- Cover the rear half of the open top of a square-edged steel mast in which a counterweight moves.
- Datum: the mast's top edge at its rear face, in the middle. The mast is 150 wide and 200 deep, with a 3 mm wall.
- A moving strap, 50 wide, passes down into the mast 105.5 to 108 mm ahead of the rear face. The lid may not touch it.
- Ahead of the strap, another plate covers the opening.
- Two M6 studs with 7.5 mm flanges stand on the rear face, 45 either side of the middle and 16 below the edge.
- It must come off for work on the strap, without moving the wheel above.
- No load beyond its own weight. The frame around it is bare stainless steel, wiped down often.
- One a year.

A folded sheet does the whole job: one face covers the opening and a flange hangs behind the mast, where the studs are. It draws off to the rear once two nuts are undone, so the wheel stays in place.

I use 2 mm stainless steel 304, which needs no paint beside the bare mast. The lid is 150 wide, like the mast. It reaches 100 mm forward from the rear face and stops 5.5 mm short of the strap.

The inner bend radius is 2 mm and would foul the mast's square edge. The stud holes are therefore placed so that the sheet sits 2 mm above the top. The holes are 8.2 mm, to pass over the studs' flanges. The studs' place keeps the holes 11.9 mm clear of the bend, and the flange, 30 mm high, leaves 5.9 mm of sheet below them.

Hands meet the cut edges when the lid is wiped or taken off, and sharp ones could cut them. They are therefore broken by 0.3 mm all round the sheet. The stud holes are only deburred, because the nuts bear on the sheet close round them.

CAD program (CadQuery, mm):

```python
"""Mast lid. Closes the mast behind the strap; it lies on its back here.

The origin is on the lid's top face, 4 mm above the mast's top edge at its rear face; z points down the mast, and y to the rear.
"""

import cadquery as cq

EDGE_BREAK = 0.3  # on cut edges that a hand meets
STUD_HOLE = 8.2  # ISO 13918 PT, M6
CAP_T = 2
MAST_W = 150
MAST_LID_L, MAST_LID_H, MAST_LID_SCREWS, MAST_LID_SCREW_Z = 100, 30, 90, 16


def folded(y0, y1, height, t, radius):
    """The section of a sheet that lies on z = 0 and is folded up at y1."""
    bend = radius + t
    return (
        cq.Workplane("YZ")
        .moveTo(y0, 0)
        .lineTo(y1 - bend, 0)
        .tangentArcPoint((y1, bend), relative=False)
        .lineTo(y1, height)
        .lineTo(y1 - t, height)
        .lineTo(y1 - t, bend)
        .tangentArcPoint((y1 - bend, t), relative=False)
        .lineTo(y0, t)
        .close()
    )


def lid_rims(lid):
    """The sheet's cut edges: round both ends, along the front, and along the flange's lower edge."""
    return lid.edges("<X or >X or <Y or >Z")


lid = folded(-MAST_LID_L, CAP_T, MAST_LID_H, CAP_T, CAP_T).extrude(MAST_W / 2, both=True)
lid = lid_rims(lid).chamfer(EDGE_BREAK)

mast_lid_holes = (
    cq.Workplane("XZ", origin=(0, CAP_T, 2 * CAP_T + MAST_LID_SCREW_Z))
    .pushPoints([(-MAST_LID_SCREWS / 2, 0), (MAST_LID_SCREWS / 2, 0)])
    .circle(STUD_HOLE / 2)
    .extrude(CAP_T)
)

result = lid.cut(mast_lid_holes)
```
